This closes the open side of a robot arm's hollow lower link and holds a bearing on each of the two joint shafts.

Measure x from the shoulder axis toward the elbow axis at 619.1, and depth inward from the link's rim. The link has a drum of radius 42 at the shoulder, a taper from it to x 62, a bar 58 wide and a round end, with 3 mm walls. Screws come through its edges at x 90, 220, 350 and 480 on both sides, 4.5 deep.

At both axes a bearing of 20 × 37 × 9 lies from depth 0 to 9, and its shaft runs on outward in a 24 mm spacer. The drive chain starts at 10.1. Two 3 mm cables and a thin one run from a notch in the drum's tail, 13 wide and 45° below the line of the axes when the link lies level, to x 571, under a 1 mm sheet at depth 8.

Outside, the upper link sweeps past 4 mm from the rim. A 10 mm hardened pin, 26 mm short of the elbow axis, must reach 9 mm out from the rim and stop that link with 5.1 kN.

60 a year, indoors.

I mill the cover from 6061 bar, because it needs two accurate bearing seats in one set-up and a pocket for the cables.

A 3 mm plate follows the link's outline and leaves 1 mm to the passing upper link. From it an 8 mm lip fits inside the walls. Along the bar its rim is 7 mm wide, which gives the M3 edge screws 7 mm of thread; round the drum it is 4 mm. The space within the rim is the cable channel, and the sheet lies on the lip. Bosses of 43 mm hold the bearings, in seats 9 mm deep with a 30 mm opening behind.

The stop pin decides the elbow end. There the channel ends early, so plate and lip make 11 mm of solid metal, and the pin is pressed 10 mm deep. The average pressure is 5,100/(10 × 10) = 51 MPa. As the load sits outside the face, the mouth of the seat sees about 300, close to what this alloy bears. The seat therefore uses nearly all the depth there is.

The part in build123d (millimetres):

```python
"""Lower cover. x is the brief's, y is up and z points into the link, whose rim lies at z = -19."""

import math
from collections import namedtuple
from functools import cache
from build123d import *

CUT = Mode.SUBTRACT
LEAD_IN = 0.5  # on bores, seats and shaft ends
PLAY = 0.05  # off a spigot, or a seat that is glued
TIGHT = 0.01  # N7: the seats of the bearings' outer rings and of the stop pin
Chain = namedtuple("Chain", "pitch seat tip plate tooth width rows thread")  # roller seat's radius, tooth tip over the pitch circle, plate height, tooth width, width over the pins, turnbuckle's thread
LINK_CHAIN = Chain(9.525, 3.3, 2.2, 8.2, 5.2, 23.8, (-5.12, 5.12), 6)  # ISO 606 06B-2
LINK = 65 * LINK_CHAIN.pitch
DRUM_R = 42
LOWER_HALF, LOWER_X, LOWER_WALL, LOWER_TAPER = 29, 22, 3, 62
LID_T, LIP_X, DIVIDER_T = 3, -10, 1  # link covers; the inner face of the lower one, and the sheet between cables and chain
ELBOW_STOP_R = 26
ELBOW_STOP_PIN = 10
LOWER_SCREWS = (90, 220, 350, 480)
LINK_GROOVES, LINK_GROOVE_DEPTH = (6.5, 9.5), 0.5  # from the edge
PITCH = {2: 0.4, 2.5: 0.45, 3: 0.5, 4: 0.7, 5: 0.8, 6: 1, 8: 1.25}  # ISO metric coarse


def polar(r, angle):
    return r * math.cos(math.radians(angle)), r * math.sin(math.radians(angle))


def facing(at, way, x=None):
    """A place whose z points along way."""
    return Location(Plane(at, x_dir=x, z_dir=way) if x else Plane(at, z_dir=way))


def spots(points, z, way=1):
    """Places at height z that look up (way 1) or down (-1)."""
    return [facing((*p, z), (0, 0, way), (1, 0, 0)) for p in points]


SIDES = (-1, 1)


def outline(points, radius=0):
    """A polygon; a third number at a corner, or radius for all, rounds it."""
    with BuildSketch() as sketch:
        turn = sum(a[0] * b[1] - a[1] * b[0] for a, b in zip(points, [*points[1:], points[0]]))
        Polygon(*[p[:2] for p in (points if turn > 0 else points[::-1])], align=None)
        for p in points:
            if r := (p[2] if len(p) > 2 else radius):
                fillet(sketch.vertices().sort_by_distance((*p[:2], 0))[0], r)
    return sketch.sketch


def oblong(x0, x1, y0, y1, radius=0):
    return outline([(x0, y0), (x1, y0), (x1, y1), (x0, y1)], radius)


def disc(d, at=(0, 0)):
    return Face(Wire.make_circle(d / 2)).moved(Pos(*at))


def slot(a, b, width):
    with BuildSketch() as sketch:
        with Locations(((a[0] + b[0]) / 2, (a[1] + b[1]) / 2)):
            SlotCenterToCenter(math.dist(a, b), width, rotation=math.degrees(math.atan2(b[1] - a[1], b[0] - a[0])))
    return sketch.sketch


def prism(sketch, z0, z1, mode=Mode.ADD, plane=Plane.XY):
    """Extrudes a sketch on the plane from z0 to z1."""
    return extrude(sketch.moved(plane.offset(z0).location), z1 - z0, dir=plane.z_dir, mode=mode)


def rod(d, z0, z1, mode=Mode.ADD):
    add(Solid.make_cylinder(d / 2, abs(z1 - z0), Plane.XY.offset(min(z0, z1))), mode=mode)


def turned(profile, mode=Mode.ADD):
    """Revolves (diameter, z) corners about z; a third number chamfers that corner."""
    corner, points = [Vector(p[0] / 2, 0, p[1]) for p in profile], []
    for k, p in enumerate(profile):
        near = (corner[k - 1], corner[(k + 1) % len(corner)])
        points += [corner[k] + (q - corner[k]).normalized() * p[2] for q in near] if len(p) > 2 else [corner[k]]
    add(Solid.revolve(Face(Wire.make_polygon(points)), 360, Axis.Z), mode=mode)


def drilled(places, d, depth):
    with Locations(*places):
        rod(d, -depth, 0, CUT)


def tapped(places, d, depth, through=False):
    """Thread at its major diameter; a blind one is drilled three pitches deeper."""
    core, bottom = d - PITCH[d], -depth - 3 * PITCH[d]
    with Locations(*places):
        turned([(0, 0), (d, 0), (d, -depth), *([(0, -depth)] if through else [(core, -depth), (core, bottom), (0, bottom)])], CUT)


def seat(places, d, depth):
    """A bore with a lead-in."""
    with Locations(*places):
        turned([(0, 0), (d + 2 * LEAD_IN, 0), (d, -LEAD_IN), (d, -depth), (0, -depth)], CUT)


def link_outline(half, taper, inset=0):
    """A drum at the origin that tapers into a bar with a round end at x = LINK."""
    reach = math.hypot(taper, half)
    lean = math.degrees(math.atan2(half, taper) + math.acos(DRUM_R / reach))
    x, y = polar(DRUM_R, lean)
    with BuildSketch() as sketch:
        with BuildLine():
            Polyline((LINK, half), (taper, half), (x, y))
            ThreePointArc((x, y), (-DRUM_R, 0), (x, -y))
            Polyline((x, -y), (taper, -half), (LINK, -half))
            ThreePointArc((LINK, -half), (LINK + half, 0), (LINK, half))
        make_face()
        fillet([v for v in sketch.vertices() if abs(v.X - taper) < 0.01], 12)
        if inset:
            offset(amount=-inset)
    return sketch.sketch


def lower_outline(inset=0):
    return link_outline(LOWER_HALF, LOWER_TAPER, inset)


def rounded_off(sketch, radius):
    """The sketch with its sharp corners rounded for a cutter."""
    face = sketch.face()
    sharp = [v for v in face.vertices() for ways in [[e.tangent_at(Vector(v)) for e in face.edges() if e.distance_to(v) < 1e-5]] if len(ways) == 2 and abs(ways[0].dot(ways[1])) < 0.99]
    return face.fillet_2d(radius, sharp)


def link_grooves(half, x0, x1, z):
    lines = [slot((x0, s * (half - g)), (x1, s * (half - g)), 1.2).face() for s in SIDES for g in LINK_GROOVES]
    prism(Sketch(lines), z, z + LINK_GROOVE_DEPTH, CUT)


ENDS = [(0, 0), (LINK, 0)]
LOWER_RIM = LID_T - LOWER_X
LOWER_LID_SCREWS = [facing((x, s * LOWER_HALF, (LOWER_RIM + LIP_X) / 2), (0, s, 0)) for s in SIDES for x in LOWER_SCREWS]
CABLE_OUT = LINK - 48
TAIL_NOTCH = 225
LIP_TOP = LIP_X - DIVIDER_T
COVER_BOSS = 43
ELBOW_STOP = (LINK - ELBOW_STOP_R, 0)
ELBOW_STOP_SEAT = 10


def tail_notch(width):
    return slot(polar(22 + width / 2, TAIL_NOTCH), polar(DRUM_R + 10, TAIL_NOTCH), width)


def cable_channel():
    room = (lower_outline(10) + disc(70)) & oblong(-50, CABLE_OUT + 12, -50, 50)
    return rounded_off(room, 6) + tail_notch(20) - disc(COVER_BOSS)


@cache
def make_lower_cover():
    with BuildPart() as part:
        prism(lower_outline(), -LOWER_X, LOWER_RIM)
        link_grooves(LOWER_HALF, LOWER_TAPER, LINK - 35, -LOWER_X)
        prism(lower_outline(LOWER_WALL + PLAY) - cable_channel(), LOWER_RIM, LIP_TOP)  # inside
        with Locations(*ENDS):
            rod(COVER_BOSS, LOWER_RIM, LIP_X)
        seat(spots(ENDS, LIP_X), 37 - TIGHT, 9)  # 6904
        drilled(spots(ENDS, LIP_X), 30, 13)
        seat(spots([ELBOW_STOP], -LOWER_X, -1), ELBOW_STOP_PIN - TIGHT, ELBOW_STOP_SEAT)
        tapped([p * Pos(0, 0, -LOWER_WALL) for p in LOWER_LID_SCREWS], 3, 7.1, True)
    return part.part


result = make_lower_cover()
```
